A piston is clamped on its rod from behind, and we need the nut: 5,000 a year. Datum is the end of the piston's hub, 11.08 mm across, on which it bears. The rod's M8x1.25 end stands 13.5 mm past it.

The difficulty is access. A plastic sleeve of 12.1 mm bore surrounds the rod's end up to 17.5 mm from the datum and must not be squeezed. At the end of each return stroke sleeve and nut enter the cylinder's rear cap, through a seal lip with a free bore of 15.2 mm, into a pocket whose floor is then 26.5 mm from the datum.

Preload is 2.8 kN, and air at 10 bar pulls with up to 691 N more. Inside the cylinder it is dry apart from grease.

A normal nut can't reach the hub through the sleeve, so this one has a long shank: 11.95 mm across and 18 mm long. Its head then starts 0.5 mm past the sleeve and leaves it unloaded.

The head comes from 13 mm hexagon bar. Its corners are turned down to 14 mm, which passes the 15.2 mm lip without touching it and leaves flats for a socket. Overall length is 23 mm, 3.5 mm short of the pocket's floor.

The thread is 17 mm deep, so the rod's 13.5 mm can't bottom before the nut clamps. About 12 mm engages fully. Even if preload and air pull add up to 3.5 kN, the thread sees 3,500 / (π × 8 × 12) = 12 MPa. Aluminium 6061 is therefore strong enough, and it keeps the moving mass low. Thread and clamping face are turned in one chucking, so that the face pulls up square.

CAD program (CadQuery, mm):

```python
"""Piston nut. A sleeve nut: its shank reaches through the rear cushion sleeve to the piston's hub."""

import math

import cadquery as cq

LEAD = 0.3
ROD_D, ROD_PLAY = 12, 0.05
STUB_D = 8
NUT_AF, NUT_D, NUT_CHAMFER = 13, 14, 0.7  # its corners are turned off to pass the cushion seal
NUT_SHANK_L, NUT_L, NUT_THREAD_L, NUT_CORE = 18, 23, 17, 6.8


def half_section(*corners):
    """Half of a round piece's section, from its corners as (diameter, z)."""
    return cq.Workplane("XZ").polyline([(d / 2, z) for d, z in corners]).close()


shank = ROD_D - ROD_PLAY
turned = half_section(
    (NUT_CORE + 2 * LEAD, NUT_L), (NUT_CORE, NUT_L - LEAD), (NUT_CORE, NUT_THREAD_L), (STUB_D, NUT_THREAD_L),
    (STUB_D, LEAD), (STUB_D + 2 * LEAD, 0), (shank, 0), (shank, NUT_SHANK_L),
    (NUT_D, NUT_SHANK_L), (NUT_D, NUT_L - NUT_CHAMFER), (NUT_D - 2 * NUT_CHAMFER, NUT_L),
).revolve(360, (0, 0), (0, 1))

nut = cq.Workplane("XY").polygon(6, NUT_AF / math.cos(math.pi / 6)).extrude(NUT_L).intersect(turned)

result = nut
```
